This housing encloses a truck diesel's flywheel and carries its gearbox. Datum: crank axis at the block face; x right, y up seen from the engine, z rearward; mm.

- Block: M12 bolts, 33 kN on 22 mm faces, at (±136, 0), (±148, −73), (−111.5, 89), (123, 89), (−72.5, 175), (92.5, 164.5); 18 mm ring dowels at the first pair.
- Seal carrier: 12 proud, 256 wide at y −85, 98 at y 88; 162 ring at z 27.
- Camshaft plug: 52 across, 6 proud, (87.5, 108.5).
- Oil pan below y −100: z 27 at x ±50–95, z 18 within ±30.
- Gearbox: SAE J617 No. 2, M10, z 120; 4,400 N, 400 behind.
- Ring gear: 444.5 across, from z 51.
- Starter: SAE J542 type 1, (−237.9, −7.1), nose 80 wide to z 85, its 20 bearing to 93; 5,000 N sideways.
- Barring tool: 31 bore, (202.5, 115).
- Coupling-bolt access: 50 wide, radius 187; its cover has two M8 screws, 36.5 from the port's centre.
- Brackets: M12, x ±264, y 82.5/146, z 23/86.5; 8,000 N vertical, 60 outboard.
- 14 kg maximum; road spray; 5,000 yearly.

The bolt seats settle the alloy: 33 kN on 237 mm² is 140 MPa, so I use A356 in T6, which yields at about 185. Iron would break the 14 kg limit.

The space for the ring gear widens behind the 447.75 mm pilot, and the starter pocket is undercut too. Both need a sand core, and 5,000 a year pays for a steel gravity die round it.

Walls are 8 mm, thickened to about 15 behind the mount bosses. The front wall lies 11 mm behind the block face and dips to 31 in two channels over the oil pan, so most bolt bosses stay short. Only a narrow land is milled to meet the block.

The starter nose gets a closed pocket, 90 mm deep with a dish to 96, which keeps spray off the pinion. The barring bore runs 68 mm deep to pass the gear's front. A 57 mm port gives access to the coupling bolts. M10 and M12 load threads are two diameters deep, without inserts. A tapped drain sits at the bottom.

The part in build123d (millimetres):

```python
"""Housing. The origin is on the crank axis at the gearbox flange face, with z toward the block: z here is 120 less the brief's z."""

from functools import cache
from math import copysign, cos, radians, sin, tan
from build123d import *

wall = 8
stock, taper, pin_taper = 2.5, 1.5, 2.5  # machining stock; draft on walls and in the cast bores
crown, foot, rib_foot, corner = 2.5, 3.5, 2.5, 4  # radii at the tops, roots and corners of bosses and ribs
far, core_print = 320, 24  # beyond the casting; how far the sand core reaches into the die
height, rib_z, deck_z, recess_z, channel_z = 120, 115, 109, 100, 89
rim_z, parting_z = 24, 12
pilot_d, pilot_chamfer, flange_d = 447.75, 1.5, 489  # the pilot is in the middle of 447.69 +0.13/0
flange_circle, flange_bolts, flange_start = 466.72, 12, 15
flange_thread = (10, 1.5, 20)  # diameter, pitch, depth
bump_r, bump_z = 9, 28  # inner bosses behind the threads
rim_r, lug_r, bell_r, bell_taper = 252, 251.5, 244, 5
shoulder_r, lug_shoulder_r, lug_w, bottom_lug_l = 10, 14, 23, 40
brow_y, brow_angle, brow_r = 200, 30, 20  # the front wall falls away at the top
channel = [(32, 98), (40, channel_z), (102, channel_z), (140, deck_z)]  # x, z: clears the oil pan
channel_plan = [(122, -42), (131, -70), (160, -76), (160, -far)]
step_x, step_y, step_taper, collar_r = 135, -53, 20, 89
crank_d, crank_chamfer, collar_z = 162, 2, 87
arch = [(52, 91), (104.5, 15), (133.5, -90)]  # clears the rear seal carrier
arch_z, arch_r = 106, 6.5
dowels, low_bolts = [(-136, 0), (136, 0)], [(-148, -73), (148, -73)]
mid_bolts, top_bolts = [(-111.5, 89), (123, 89)], [(-72.5, 175), (92.5, 164.5)]
bolt_d, bolt_boss_r, dowel_boss_r, inner_boss_r = 13.5, 13.5, 15, 15
dowel_d, dowel_depth, edge_break = 18.01, 10, 0.5  # seats for ring dowels, in the middle of 18 H7
seat_d, seat_z, top_seat_z = 33, 94, 102.5  # spot faces for M12 flange bolts, EN 1665
cam_plug, cam_plug_d, cam_ring_r = (87.5, 108.5), 59, 35.5
arch_land = [(58, 100), (76, 76), (115, 15), (122, -15), (133, -61), (148, -61), (148, -86), (124, -76), (116, -47)]
frame = [(-65, 90), (-65, 175), (-72, 187), (92, 176), (95.5, 160), (95.5, 90)]
frame_window = [(-51, 80), (-51, 174.5), (89.5, 165), (89.5, 120), (53, 108), (53, 80)]
left_arm = [(-111.5, 75.5), (-111.5, 102.5), (-60, 102.5), (-60, 55), (-84, 55), (-84, 75.5)]
right_arm = [(70, 71), (123, 75.5), (123, 100), (70, 100)]
cross_rib = [(0, 70), (far, 70), (far, 96), (0, 96)]
top_rib = [(51, 172), (74, 172), (74, far), (51, far)]
low_rib = [(147, -75), (161, -75), (161, -145), (216, -200), (200, -216), (147, -163)]
mount_pad = [(77, 93), (93, 77), (149, 133), (177, 133), (200, 90), (far, 96), (200, 216)]  # the diagonal rib, and the thick wall under the mounts
starter_lug = [(-224, 25), (-216, 80), (-far, 80), (-far, -80), (-218, -80), (-224, -40)]  # the thick wall under the starter
barring_pad = [(160, 135), (171, 120), (173, 90), (210, 90), (210, 135)]  # a ledge takes the barring boss's blend
starter_ribs = [[(-200, -10), (-200, 10), (-130, 10), (-130, -10)], [(-far, -87), (-far, -75), (-147, -75), (-147, -87)]]
brace_rib = [(132, 10), (139, 2), (199, 45), (far, 45), (far, 75), (201, 75), (201, 57)]
ejectors, ejector_depth = [((-155, 86), 6.5), ((-193, 87), 5), ((-174, -81), 3)], 0.5  # the marks that they leave on the ribs: place and radius
inner_pads = [[(-58, 166), (-260, 150), (-260, 260), (-58, 260)], [(78, 150), (260, 143), (260, 260), (47, 260)]]
inner_rib, inner_step, inner_foot = [(51, 196), (74, 196), (74, 260), (51, 260)], 3, 2
ring_teeth, module, pitch_clearance = 173, 2.54, 0.5
starter_teeth, starter_shift, starter_angle = 13, 0.5, 181.7  # a 13-tooth pinion, cut on a 14-tooth blank
starter_d, register_depth = 88.96, 16  # the register is in the middle of 88.90 to 89.02
starter_bolt_r, starter_angles = 63.5, (95.5, 185.5, 275.5)
starter_thread = (10, 1.5, 20)
starter_pad_r, starter_ear_r, starter_pad_z = 60.5, 14.5, 60
starter_ears = [(-258, 40), (-255, 72), (-213, 76), (-220, 45), (-214, -60), (-209, -86), (-247, -83), (-254, -55)]
nose_r, nose_z, nose_under_z = 46, 30, 18  # the pocket ends on the flange: it takes short noses, not the standard's longest of 110.7
dish_r, dish_z = 36, 24  # a spherical dish clears the nose's bearing
access, access_d, access_ring_r, access_z = (184, -30.5), 57, 35.5, 82
access_bolt_r, access_angles = 36.5, (72, 269)
access_thread = (8, 1.25, 16)
access_pad = [(140, -13), (146, 2), (160, -5), (185, 3), (189, 16), (204, 14), (214, -15), (226, -17), (223, -46),
               (far, -52), (far, -80), (178, -75), (167, -64), (155, -72), (150, -60), (170, -58), (160, -13)]
access_inside = [(176, -5), (192, 20), (240, 20), (240, -78), (176, -78)]
barring_teeth, barring_angle, barring_d, barring_boss_r, barring_tip = 10, 29.6, 31, 22, (172, 137)
barring_z, barring_inner_z, barring_foot = 52, 88, 6  # the bore runs past the ring gear, which starts 51 under the block face
barring_cap_z = 105  # the bore is cast blind, so that a riser can stand on its boss
mount_x, mount_zs, mount_r = 264, (33.5, 97), 16
mount_rows = [(82.5, 195, 2, 24), (146, 156, 4, 16)]  # y, the x at which the row starts, its taper, the web's thickness at its edge
mount_crests = (-1.5, 0.5)  # slopes of the lower boss's underside and of the upper boss's top
web_foot, mount_foot = 10, 5  # radii from web to boss, and from both to the bell
mount_thread = (12, 1.75, 24)
drain_y, drain_z, drain_boss_r, drain_seat_d = -247, 46, 22, 28
drain_thread = (12, 1.5, 18)  # the tap runs through the boss, which is 13 thick, for a DIN 908 plug


def polar(r, angle, at=(0, 0)):
    return at[0] + r * cos(radians(angle)), at[1] + r * sin(radians(angle))


starter = polar((ring_teeth + starter_teeth + 2 * starter_shift) * module / 2 + pitch_clearance, starter_angle)
barring = polar((ring_teeth + barring_teeth) * module / 2 + pitch_clearance, barring_angle)
flange_holes = [polar(flange_circle / 2, flange_start + k * 360 / flange_bolts) for k in range(flange_bolts)]
starter_holes = [polar(starter_bolt_r, a, starter) for a in starter_angles]
access_holes = [polar(access_bolt_r, a, access) for a in access_angles]
boss_bolts = dowels + low_bolts + mid_bolts
ports = [(starter, starter_d, height - register_depth - 1), (access, access_d, access_z - 1), (barring, barring_d, barring_z)]  # place, bore, z of its end
cast_top = height + stock
STANDING = (Align.CENTER, Align.CENTER, Align.MIN)


def mirrored(points):
    return [*points, *[(-x, y) for x, y in reversed(points)]]


def disc(at, r):
    return Pos(*at) * Face(Wire.make_circle(r))


def level(shape, z):
    return shape.edges().filter_by(Plane.XY).filter_by_position(Axis.Z, z - 0.01, z + 0.01)


def above_base(edges):
    return edges.filter_by(lambda e: e.center().Z > 1)


def shoulder(part):
    return [e for f in part.faces().filter_by(GeomType.CONE) for e in f.edges() if e.bounding_box().min.Z > rim_z]


def drafted(sketch, tip, root, radius=0, angle=taper):
    """The sketch at height tip, its edge rounded there, widening toward height root."""
    with BuildPart() as part:
        extrude(Pos(0, 0, tip) * sketch, abs(root - tip), dir=(0, 0, root - tip))
        draft([f for f in part.faces() if abs(f.normal_at().Z) < 0.01], Plane.XY.offset(tip), angle if tip > root else -angle)
        if radius:
            fillet(level(part, tip), radius)
    return part.part


def flared(sketch, tip, root, angle=taper):
    """A boss with a filleted root, on a thin sole that sinks into the wall."""
    box = sketch.bounding_box()
    with BuildPart() as part:
        add(drafted(sketch, tip, root, crown, angle))
        with Locations((box.center().X, box.center().Y, root + (1 if root > tip else -1))):
            Cylinder(box.diagonal / 2 + 2 * foot, 2)
        fillet(level(part, root).sort_by(SortBy.LENGTH)[:-1], foot)
    return part.part


def drum(r, top):
    """A tapered drum whose top falls away at the brow."""
    slope = tan(radians(bell_taper))
    with BuildPart() as part:
        with BuildSketch(Plane.XZ):
            Polygon((0, 0), (-r - rim_z * slope, 0), (-r + (top - rim_z) * slope, top), (0, top), align=None)
        revolve(axis=Axis.Z)
        with BuildSketch(Plane.YZ) as brow:
            Polygon((0, top), (brow_y, top), (far, top - (far - brow_y) * tan(radians(brow_angle))), (far, far), (0, far), align=None)
            fillet(brow.vertices().filter_by(lambda v: abs(v.X - brow_y) < 1), brow_r)
        extrude(amount=far, both=True, mode=Mode.SUBTRACT)
    return part.part


def bell(inset):
    """The bell and its front wall with the two channels: the outer skin, or the inner one at inset."""
    with BuildPart() as channels:
        with BuildSketch(Plane.XZ) as section:
            Polygon(mirrored([*channel, (far, deck_z), (far, far)]), align=None)
            if inset:
                offset(amount=inset, kind=Kind.INTERSECTION)
            fillet(section.vertices().filter_by(lambda v: abs(v.X) < bell_r), shoulder_r + 1)
        extrude(amount=far)
        with BuildSketch():
            Polygon(mirrored(channel_plan), align=None)
        extrude(amount=far, mode=Mode.INTERSECT)
    with BuildPart() as part:
        add(drum(bell_r - inset, deck_z - inset))
        add(channels.part, mode=Mode.SUBTRACT)
        fillet(shoulder(part), shoulder_r - inset / 2)
    return part.part


def channel_head(inset):
    """The step and the collar at which the channels end."""
    with BuildSketch() as head:
        Polygon(mirrored([(step_x, step_y + inset), (step_x, 0)]), align=None)
        Circle(collar_r - inset / 2)
        fillet(head.vertices(), 8)
    return flared(head.sketch, recess_z - inset, channel_z - inset, step_taper)


def raised(sketch, top):
    """Ribs and lands up to height top; those that pass the shoulder run down the bell as lugs."""
    with BuildPart() as limit:
        add(drum(lug_r, top))
        fillet(shoulder(limit), lug_shoulder_r)
    with BuildPart() as part:
        add([drafted(face, top + 1, 0) for face in sketch.faces()])
        add(limit.part, mode=Mode.INTERSECT)
        fillet(above_base(part.edges()), crown)
    return part.part


def arch_outline(grow=0):
    with BuildSketch() as sketch:
        Polygon(mirrored(arch), align=None)
        fillet(sketch.vertices(), arch_r)
        if grow:
            offset(amount=grow)
    return sketch.sketch


def block_land():
    with BuildSketch() as land:
        Polygon(mirrored(arch_land), align=None)
        Polygon(frame, align=None)
        Polygon(frame_window, align=None, mode=Mode.SUBTRACT)
        for points in (left_arm, right_arm, access_pad):
            Polygon(points, align=None)
        Rectangle(2 * dowels[1][0], 2 * dowel_boss_r)
        with Locations(dowels):
            Circle(dowel_boss_r)
        with Locations(low_bolts + mid_bolts + top_bolts):
            Circle(bolt_boss_r)
        add([disc(cam_plug, cam_ring_r), disc(access, access_ring_r)])
        fillet(land.vertices(), corner)
    return raised(land.sketch, cast_top)


def ribs():
    """The ribs, with the barring boss and the engine mounts blended into their pads."""
    with BuildSketch() as plan:
        for points in (cross_rib, top_rib, low_rib, mount_pad):
            Polygon(points, align=None)
        mirror(about=Plane.YZ)
        for points in (*starter_ribs, starter_lug, brace_rib, barring_pad):
            Polygon(points, align=None)
        fillet(plan.vertices(), corner)
    rows = [mount_row(*row) for row in mount_rows]
    with BuildPart() as part:
        add(raised(plan.sketch, rib_z))
        add(barring_boss())
        fillet(part.edges(Select.NEW), barring_foot)
        for row in rows + [row.mirror(Plane.YZ) for row in rows]:
            add(row)
            fillet(part.edges(Select.NEW), mount_foot)
    return part.part


def bottom_lugs():
    with BuildSketch() as lugs:
        with PolarLocations(lug_r, 2, 270 - flange_start, 2 * flange_start, endpoint=True):
            RectangleRounded(2 * bottom_lug_l, lug_w, corner)
    return raised(lugs.sketch, channel_z - 0.5)


def drain_boss():
    with BuildPart() as part:
        with BuildSketch(Plane.XZ.offset(bell_r - 2 * wall)) as face:
            Polygon(mirrored([(drain_boss_r + 2, 0), (drain_boss_r, drain_z + drain_boss_r)]), align=None)
            fillet(face.vertices().group_by(Axis.Y)[-1], drain_boss_r - 2)
        extrude(amount=far)
        add(drum(lug_r, deck_z), mode=Mode.INTERSECT)
        fillet(above_base(part.faces().filter_by(GeomType.CONE).edges()), crown)
    return part.part


def side_boss(sketch, at, tip, root, radius, angle=taper):
    """A boss that overhangs the bell. Its underside passes through at, and rises outward for the side block's draft."""
    with BuildPart() as part:
        add(drafted(sketch, tip, root, angle=angle))
        split(bisect_by=Plane(at, z_dir=(-copysign(tan(radians(pin_taper)), at[0]), 0, 1)))
        fillet(part.faces().sort_by(Axis.Z)[0].edges(), radius)
    return part.part


def starter_pad():
    with BuildSketch() as pad:
        add([disc(starter, starter_pad_r), disc(starter_holes[1], starter_ear_r)])
        Polygon(starter_ears, align=None)
        fillet(pad.vertices(), 7)
    return side_boss(pad.sketch, (*starter, starter_pad_z), cast_top, starter_pad_z - wall, foot)


def barring_boss():
    with BuildSketch() as drop:
        add(disc(barring, barring_boss_r))
        Polygon(barring_tip, (barring[0], barring_tip[1]), (barring[0] - 12, barring[1]), align=None)
        fillet(drop.vertices().sort_by(Axis.X)[1], barring_foot + 1)
        fillet(drop.vertices().sort_by(Axis.X)[0], crown)
    return side_boss(drop.sketch, (*barring, barring_z - wall), cast_top, barring_z - 2 * wall, corner)


def mount_row(y, root_x, angle, web_t):
    """Two tapered mounting bosses that lean away from each other, and the web between them."""
    length, past, slope = mount_x - root_x, 2 * web_foot, tan(radians(angle))
    with BuildPart() as row:
        for z, crest in zip(mount_zs, mount_crests):
            with Locations(Pos(mount_x, y, z) * Rot(0, 90 + crest - copysign(angle, crest), 0) * Pos(0, 0, -length)):
                Cone(mount_r + length * slope, mount_r - past * slope, length + past, align=STANDING)
        with BuildSketch(Plane.XY.offset(mount_zs[0])) as web:
            with Locations((root_x, y)):
                Trapezoid(web_t + 2 * length * tan(radians(taper)), length - stock, 90 - taper, rotation=-90, align=(Align.CENTER, Align.MIN))
            fillet(web.vertices(), corner)
        extrude(amount=mount_zs[1] - mount_zs[0])
        Cylinder(bell_r - 2 * wall, height, align=STANDING, mode=Mode.SUBTRACT)
        fillet(row.faces().filter_by(Plane.YZ).edges().filter_by(Axis.Z, reverse=True), web_foot)
        split(bisect_by=Plane.YZ.offset(mount_x + stock), keep=Keep.BOTTOM)
    return row.part


@cache
def outside():
    """The outer shape as cast, still solid."""
    with BuildPart() as part:
        add(bell(0))
        nose = side_boss(disc(starter, nose_r + wall), (*starter, nose_under_z), nose_under_z - corner, deck_z, 12)
        for feature, radius in ((block_land(), foot), (starter_pad(), foot), (nose, 3), (bottom_lugs(), rib_foot), (drain_boss(), rib_foot), (ribs(), rib_foot)):
            add(feature)
            fillet(above_base(part.edges(Select.NEW)), radius)
        add(channel_head(0))
        split(bisect_by=Plane.XY.offset(parting_z))
        with BuildSketch(Plane.XZ) as rim:
            Polygon((0, -stock), (flange_d / 2 - stock, -stock), (flange_d / 2, 0), (rim_r, parting_z), (rim_r - 1, rim_z - 2),
                    (bell_r - 0.5, rim_z), (bell_r - 2, rim_z + 10), (0, rim_z + 10), align=None)
            fillet(rim.vertices().filter_by(lambda v: abs(v.Y - rim_z) < 1), 5)
        revolve(axis=Axis.Z)
        recesses = [drafted(plan, z, cast_top + 1, foot) for plan, z in ((arch_outline(-stock), recess_z), (disc(cam_plug, cam_plug_d / 2), deck_z + 1))]
        bores = [drafted(disc(at, d / 2 - stock - 2), z, cast_top + 1, angle=pin_taper) for at, d, z in ports if at != barring]
        marks = [drafted(disc(at, r - ejector_depth), rib_z - ejector_depth, rib_z + 1, angle=45) for at, r in ejectors]
        add(recesses + bores + marks, mode=Mode.SUBTRACT)
    return part.part


def lining(sketch, z):
    """Pads or ribs under the front wall, which reach down to height z and follow the brow."""
    with BuildPart() as part:
        add([drafted(face, height / 3, height) for face in sketch.faces()])
        add(drum(2 * far, z), mode=Mode.SUBTRACT)
        fillet(part.edges(Select.NEW), crown)
    return part.part


@cache
def room():
    """The flywheel space and the starter's pocket: the shape of the sand core."""
    ceiling, throat_r = deck_z - wall, pilot_d / 2 - stock
    bosses = [arch_outline(wall), disc(starter, starter_pad_r - 3), *[disc(at, inner_boss_r) for at in boss_bolts]]
    with BuildSketch() as port:
        add(disc(access, access_ring_r + 1))
        Polygon(access_inside, align=None)
        fillet(port.vertices(), 5)
    with BuildSketch() as pads:
        for points in inner_pads:
            Polygon(points, align=None)
        fillet(pads.vertices(), corner)
    with BuildSketch() as brow_ribs:
        Polygon(inner_rib, align=None)
        fillet(brow_ribs.vertices(), corner)
        mirror(about=Plane.YZ)
    with BuildPart() as pocket:
        add(drafted(disc(starter, nose_r - 1), nose_z, height - register_depth, wall))
        fillet(level(pocket, height - register_depth), corner)
        with Locations((*starter, dish_z + dish_r)):
            Sphere(dish_r)
    with BuildPart() as part:
        add(bell(wall))
        with BuildSketch(Plane.XZ):
            Polygon((throat_r - 5, 0), (far, 0), (far, rim_z + 8), (throat_r + 20, rim_z + 8), (throat_r - 5, rim_z - 7), align=None)
        revolve(axis=Axis.Z, mode=Mode.SUBTRACT)
        fillet(above_base(part.edges(Select.NEW)), 6)
        for plan, step, radius in ((pads, inner_step, rib_foot), (brow_ribs, 2 * inner_step, inner_foot)):
            add(lining(plan.sketch, ceiling - step), mode=Mode.SUBTRACT)
            fillet(part.edges(Select.NEW), radius)
        add([flared(face, recess_z - wall, ceiling) for face in bosses], mode=Mode.SUBTRACT)
        add(channel_head(wall))
        add(flared(port.sketch, access_z, ceiling), mode=Mode.SUBTRACT)
        fillet(part.edges(Select.NEW).filter_by(lambda e: e.center().X > throat_r and e.center().Z < ceiling - 1), rib_foot)
        add([flared(disc(barring, barring_boss_r), barring_inner_z, ceiling), drafted(disc((0, 0), collar_r - 2), collar_z, recess_z - wall + 1, crown, 50)], mode=Mode.SUBTRACT)
        add([drafted(disc(at, bump_r - 0.5), bump_z + bump_r, rim_z - 4, bump_r - 2) for at in flange_holes], mode=Mode.SUBTRACT)
        fillet(part.edges(Select.NEW), inner_foot)
        add(drafted(disc(barring, barring_d / 2 - stock - 0.5), barring_cap_z, barring_z + stock, corner))
        add([pocket.part, drafted(disc((0, 0), throat_r - 1), -stock - core_print, rim_z),
             drafted(disc((0, 0), crank_d / 2 - stock - 1), recess_z + core_print, channel_z - 2 * wall, crown)])
    return part.part


def tap_drill(thread):
    """Diameter and depth of the hole under a thread."""
    d, pitch, depth = thread
    return round(d - pitch, 1), depth + 3 * pitch


def tapped(thread):
    """A tapped hole below z = 0, with its countersink and the drill's point."""
    (d, _, depth), (core_d, bottom) = thread, tap_drill(thread)
    r, core_r = d / 2, core_d / 2
    with BuildPart() as hole:
        with BuildSketch(Plane.XZ):
            Polygon((0, 0), (r + edge_break, 0), (r, -edge_break), (r, -depth), (core_r, -depth), (core_r, -bottom), (0, -bottom - core_r * tan(radians(20))), align=None)
        revolve(axis=Axis.Z)
    return hole.part


top = Plane.XY.offset(height)
sides = [Plane((s * mount_x, y, z), z_dir=(s, 0, 0)) for s in (-1, 1) for y, *_ in mount_rows for z in mount_zs]
drain = Plane((0, drain_y, drain_z), z_dir=(0, -1, 0))
with BuildPart() as housing:
    add(outside())
    add(room(), mode=Mode.SUBTRACT)
    # Flange face, pilot and crank bore
    with BuildSketch(Plane.XZ):
        pilot_r, crank_r = pilot_d / 2, crank_d / 2
        Polygon((0, -far), (far, -far), (far, 0), (pilot_r + pilot_chamfer, 0), (pilot_r, pilot_chamfer), (pilot_r, rim_z + 2), (crank_r, rim_z + 2),
                (crank_r, recess_z - crank_chamfer), (crank_r + crank_chamfer + 1, recess_z + 1), (0, recess_z + 1), align=None)
    revolve(axis=Axis.Z, mode=Mode.SUBTRACT)
    # Block face, and the wall of the arch
    with Locations(top):
        Box(2 * far, 2 * far, height, align=STANDING, mode=Mode.SUBTRACT)
    extrude(Pos(0, 0, arch_z) * arch_outline(), height, dir=(0, 0, 1), mode=Mode.SUBTRACT)
    # Ports, bolt holes, dowel seats and spot faces
    for at, d, z in ports:
        with Locations(top * Pos(*at)):
            Hole(d / 2, height - z)
    for places, d, depth in ((boss_bolts + top_bolts, bolt_d, height - seat_z + wall / 2), (dowels, dowel_d, dowel_depth)):
        with Locations(top), Locations(places):
            CounterSinkHole(d / 2, d / 2 + edge_break, depth, 90)
    with Locations([(*at, seat_z - wall) for at in boss_bolts] + [(*at, top_seat_z - wall) for at in top_bolts]):
        Cylinder(seat_d / 2, wall, align=STANDING, mode=Mode.SUBTRACT)
    # Mount faces and drain seat
    with Locations(sides):
        Cylinder(mount_r + wall, 2 * stock, align=STANDING, mode=Mode.SUBTRACT)
    with Locations(drain):
        Cylinder(drain_seat_d / 2, wall, align=STANDING, mode=Mode.SUBTRACT)
    # Threads
    threads = [(starter_thread, [top * Pos(*at) for at in starter_holes]), (access_thread, [top * Pos(*at) for at in access_holes]),
               (flange_thread, [Pos(*at) * Rot(180, 0, 0) for at in flange_holes]), (mount_thread, sides), (drain_thread, [drain])]
    add([place * tapped(thread) for thread, places in threads for place in places], mode=Mode.SUBTRACT)

result = housing.part
```
